This plate shuts the rear of a glove box's airlock, where air brought in with the Petri dishes is flushed out with nitrogen before an inner door may open. It stands between two upright acrylic walls 228 mm apart, against the rear edges of a floor and a roof, each 10 mm thick and 245 mm apart inside. From behind it takes a G1/8 hose elbow with a 6 mm long thread for the nitrogen and a G1/2 vent valve with a 9 mm long thread; dishes stand up to 179 mm above the floor, on a tray whose back rises to 192 mm, 64 mm in front of the plate; pressure may reach 1.3 kPa, and 50 plates are made a year.

Flushing works best when the gas has to cross the whole airlock. Both openings are in this plate, though, so they can only be set apart across it: the inlet is low on one side, 33 mm above the floor and 60 mm from the middle, and the vent high on the other, 213 mm up. That is also above the tallest stack of dishes and the tray's back, so they don't block it. But gas can pass from inlet to vent behind the tray, and the air at the front leaves only by mixing. The flushing time must therefore be set with an oxygen meter just inside the outer door, with a full tray in place.

The plate is routed from acrylic sheet and cemented to its acrylic neighbours. It is 265 mm high, so it covers the edges of floor and roof instead of fitting between them. Each joint is then a flat land 10 mm wide, and small errors in the height between them don't open a gap.

At 10 mm thick it holds the full 9 mm of the vent valve's thread. Pressure asks for much less: across the 228 mm span, 0.0013 x 228² / 8 / (10² / 6) = 0.5 MPa.

The part in build123d (millimetres):

```python
"""Airlock back, seen from inside the airlock: x from the middle, y up from 92 mm below the floor's top, z forward from the rear face."""

from build123d import *

WALL = 10
ROOM, MIDDLE = 800, 524  # a chamber's inside width and centre
BAY = MIDDLE - ROOM / 2 - WALL
G18 = 9.73
G12 = 20.96
LOCK_FLOOR = 92
LOCK_ROOF = 337
PURGE = (60, 125)
VENT = (-60, 305)


def holes(places, d, depth=None):
    with Locations(*places):
        Hole(d / 2, depth)


w = 2 * BAY
h = LOCK_ROOF - LOCK_FLOOR + 2 * WALL
t = WALL
r = 0
centre = (0, (LOCK_FLOOR + LOCK_ROOF) / 2)
drilled = [([PURGE], G18), ([VENT], G12)]

with BuildPart() as plate:
    with BuildSketch(), Locations(centre):
        RectangleRounded(w, h, r) if r else Rectangle(w, h)
    extrude(amount=t)
    for places, d in drilled:
        holes(places, d)

result = plate.part
```
